Crews open this lid by hand at every battery change. Datum: the opening's front edge, at sill height; y aft, z up.

- Opening: flat sill, square front. The rear edge slopes at 45° from y 94 at the sill to y 124 at the crown.
- Outside: flush with the fuselage, which at the sill is about 87 wide in front and 98 at y 94. The crown is 25 high in front, 30 behind.
- Front holding: two 3 mm pegs at x ±12, z 15, rising aft at 45°, glued into the lid.
- Rear holding: a sprung bolt, 8 × 3.6, sliding 6 mm. Its 24 × 4.5 finger knob comes through the crown on the centreline, 6 ahead of the rear edge. The bolt's housing is glued under the lid.
- Below: the battery, 69 wide, from y 5 aft; its top is at z 14, with front and rear edges rounded to 9. Its leads arch up to z 20 between y 48 and 86.
- Load: about 4 N of air suction, and a hand's grip.
- Sunlight; 100 a year.

Pegs and rear edge share one 45° direction, so the lid slides off along it without jamming. A hinge would need parts outside the skin.

Suction is slight; handling sets the wall. In ASA it is 0.8 mm at the pegs and grows to about twice that at the latch, where fingers push. There a flat pad 3 mm below the crown seats the bolt's housing, and a beam about 41 mm wide, which runs out into the curved wall on each side, spreads the latch load across the skin. A second beam joins the two peg lugs.

A rim 1.2 mm thick and 4 mm wide stiffens the edge along the sill. The lid has 0.3 mm of air at its front end and 0.1 mm above the sill. The knob's slot is 30 mm long: 24 of knob and 6 of travel.

It is printed standing on its pegged end, which is square and flat, so the curved skin rises as a wall.

The part in FreeCAD (millimetres):

```python
"""Battery hatch.

y = 0 is at the tip of the fuselage's nose; y runs forward and z up. A station is the distance aft of that tip.
The brief's datum, the opening's front edge at sill height, lies at y = -98.4, z = 115.
"""

import math
import FreeCAD as App
import Part
from FreeCAD import Vector

NOSE_WALL = 0.8
FLANGE, FLANGE_T = 4, 1.2  # width and thickness of the rim
LAND = 0.6  # on edges that would run out sharp
GLUE = 0.1  # bond line a side
SEAM = 0.3  # round a hatch
POD = [
    (0, 0, 111, 111, 111, 2, 2),
    (4, 10, 103, 119, 111, 2, 2),
    (20, 22.5, 92, 127, 110.5, 2.1, 2.2),
    (45, 33, 81, 133, 109, 2.3, 2.4),
    (70, 40, 70, 137, 106, 2.4, 2.6),
    (98, 44.5, 57, 140, 102, 2.6, 2.8),
    (135, 48.5, 43, 143.5, 97, 2.7, 2.8),
    (180, 50.5, 36, 145, 93, 2.8, 2.8),
    (226, 51, 35, 145, 91, 2.8, 2.8),
    (300, 51, 35, 145, 91, 2.8, 2.8),
    (365, 48.5, 42, 145, 94, 2.8, 2.8),
    (435, 42, 63, 146, 105, 2.6, 2.6),
    (497, 34, 86, 149, 118, 2.4, 2.4),
    (570, 29, 102, 154, 128, 2.3, 2.4),
    (648, 27, 107, 159, 133, 2.4, 2.4),
    (664, 24.5, 108.5, 157.5, 133, 2.4, 2.4),
]
FRONT = 98.4
CENTRE = 226
CROWN = 145  # top of the pod at the latch
LATCHED, SILL, PEG_Z = 222, 115, 130
PEG_D, PEG_L, PEG_X = 3, 14, 12
KNOB_L = 24
KNOB_W = 4.5
KNOB_BACK = 6
BOLT_TRAVEL = 6
LATCH_PAD = 3


def at(x, station, z):
    return Vector(x, -station, z)


def block(x0, x1, s0, s1, z0, z1):
    """A box between two x, two stations and two heights."""
    return Part.makeBox(abs(x1 - x0), abs(s1 - s0), abs(z1 - z0), at(min(x0, x1), max(s0, s1), min(z0, z1)))


def prism(points, way):
    return Part.Face(Part.makePolygon(points + points[:1])).extrude(way)


def faired(table, stretch, place):
    """A table's row at any place, on curves that pass through its rows and never overshoot them."""
    places = [stretch(row[0]) for row in table]
    rates = [[(v - u) / (q - p) for u, v in zip(a, b)] for a, b, p, q in zip(table, table[1:], places, places[1:])]
    slopes = [rates[0], *([2 * p * q / (p + q) if p * q > 0 else 0 for p, q in zip(a, b)] for a, b in zip(rates, rates[1:])), rates[-1]]
    passed = sum(p <= stretch(place) for p in places)
    k = min(max(passed, 1), len(table) - 1) - 1
    h = places[k + 1] - places[k]
    t = (stretch(place) - places[k]) / h
    return [(1 + 2 * t) * (1 - t) ** 2 * a + t * (1 - t) ** 2 * h * p + t * t * (3 - 2 * t) * b + t * t * (t - 1) * h * q
            for a, b, p, q in zip(table[k], table[k + 1], slopes[k], slopes[k + 1])][1:]


def pod_row(station):
    return faired(POD, math.sqrt, station)


def spline(points, first, last):
    """A cubic through evenly spaced knots, with the given derivatives at its two ends."""
    n = len(points) - 1
    gains, rests = [0.0], [first]
    for k in range(1, n):
        gain = 1 / (4 - gains[-1])
        rests.append(((points[k + 1] - points[k - 1]) * 3 - rests[-1]) * gain)
        gains.append(gain)
    slopes = [last] * (n + 1)
    for k in range(n - 1, -1, -1):
        slopes[k] = rests[k] - slopes[k + 1] * gains[k]
    poles = [points[0], points[0] + first * (1 / 3)]
    for k in range(1, n):
        poles.append(points[k] * 2 - points[k + 1] + (slopes[k] * 2 + slopes[k + 1]) * (1 / 3))
    poles += [points[n] - last * (1 / 3), points[n]]
    curve = Part.BSplineCurve()
    curve.buildFromPolesMultsKnots(poles, [4] + [1] * (n - 1) + [4], [float(k) for k in range(n + 1)], False, 3)
    return curve.toShape()


def pod_section(station, inset=0):
    """The pod's outline at a station, or the one that lies inset under the skin."""
    row, ahead = pod_row(station), pod_row(station + 0.1)
    half, bottom, top = (v + way * inset * math.hypot(1, (w - v) / 0.1) for v, w, way in zip(row, ahead, (-1, 1, -1)))
    mid, edges = row[3], []
    for high, n in ((top - mid, row[4]), (bottom - mid, row[5])):
        points = []
        for k in range(13):
            c, s = math.cos(k * math.pi / 12), math.sin(k * math.pi / 12)
            r = (abs(c) ** n + abs(s) ** n) ** (1 / n)
            points.append(at(half * c / r, station, mid + high * s / r))
        rise = Vector(0, 0, high * math.pi / 12)
        edges.append(spline(points, rise, rise * -1))
    return Part.Wire(edges)


def loft(sections):
    return Part.makeLoft(sections, True, False, False, 8)


def pod(s0, s1, inset=0):
    """The pod between two stations."""
    steps = max(round((s1 - s0) / 22), 3)
    stations = [(math.sqrt(s0) + (math.sqrt(s1) - math.sqrt(s0)) * k / steps) ** 2 for k in range(1, steps)]
    return loft([pod_section(s, inset) for s in (s0, *stations, s1)])


def bay(grow=0):
    """The room that a hatch takes: flat sill, square at the pegs, sloping 45 degrees at the latch."""
    low, pegged, latched = SILL - grow, FRONT - grow, LATCHED + grow * math.sqrt(2)
    return prism([at(-60, pegged, low), at(-60, latched - (CROWN - low), low), at(-60, latched + 9, CROWN + 9), at(-60, pegged, CROWN + 9)], Vector(120, 0, 0))


def peg_holes(play):
    way = Vector(0, -1, 1)
    way.normalize()
    length = PEG_L + play * 5
    return [Part.makeCylinder((PEG_D + play) / 2, length, at(x, FRONT, PEG_Z) - way * (PEG_L / 2 + play * 5), way)
            for x in (-PEG_X, PEG_X)]


s0 = FRONT
s1 = CENTRE
latch_place = at(0, LATCHED, CROWN)  # at the crown of the latched end; the bolt shoots toward -y
end = FRONT + SEAM
crown = pod_row(FRONT)[2]

rim = block(-60, 60, end - 2, end + FLANGE_T, SILL - 5, 175)
rim = rim.fuse(block(-60, 60, s0 - 2, LATCHED - CROWN + SILL, SILL - 5, SILL + FLANGE_T + GLUE)).removeSplitter()
rim = rim.cut(pod(s0 - 3, s1 + 3, FLANGE))

# the wall doubles toward the latch
room = loft([pod_section(s0 - 1 + (s1 - s0 + 2) * k / 6, NOSE_WALL * (1 + (k / 6) ** 3)) for k in range(7)])
room = room.cut(rim)
for half, length in ((7, 58), (30, 24)):  # pad for the latch, and a beam that spreads its load across the skin
    pad = [at(-half, 2, -LATCH_PAD), at(-half, -length, -LATCH_PAD), at(-half, -length - 7, 2), at(-half, 2, 2)]
    room = room.cut(prism(pad, Vector(2 * half, 0, 0)).translated(latch_place))
beam = [at(-PEG_X - 3.5, end + s, crown + z) for s, z in ((-1, -4), (9, -4), (20, 5), (-1, 5))]  # over the pegs
room = room.cut(prism(beam, Vector(2 * PEG_X + 7, 0, 0))).removeSplitter()

part = pod(s0, s1).common(bay(-SEAM).translated(Vector(0, 0, GLUE - SEAM + LAND)))
for face in [f for f in part.Faces if isinstance(f.Surface, Part.Plane) and f.normalAt(0, 0).z < -0.5]:
    part = part.fuse(face.extrude(Vector(0, 0, -LAND))).removeSplitter()
part = part.cut(room)
for x in (-PEG_X, PEG_X):
    top = crown - 1.2
    lug = [at(x - 3.5, end + s, z) for s, z in ((0, PEG_Z - 4), (3.5, PEG_Z - 4), (9, PEG_Z + 1.5), (9, top), (0, top))]
    part = part.fuse(prism(lug, Vector(7, 0, 0))).removeSplitter()
for hole in peg_holes(2 * GLUE):
    part = part.cut(hole)
knob = block(-KNOB_W / 2 - 0.3, KNOB_W / 2 + 0.3, -KNOB_BACK, -KNOB_BACK - KNOB_L - BOLT_TRAVEL, -5, 2)
part = part.cut(knob.translated(latch_place))

result = part.removeSplitter()
Part.show(result)
```
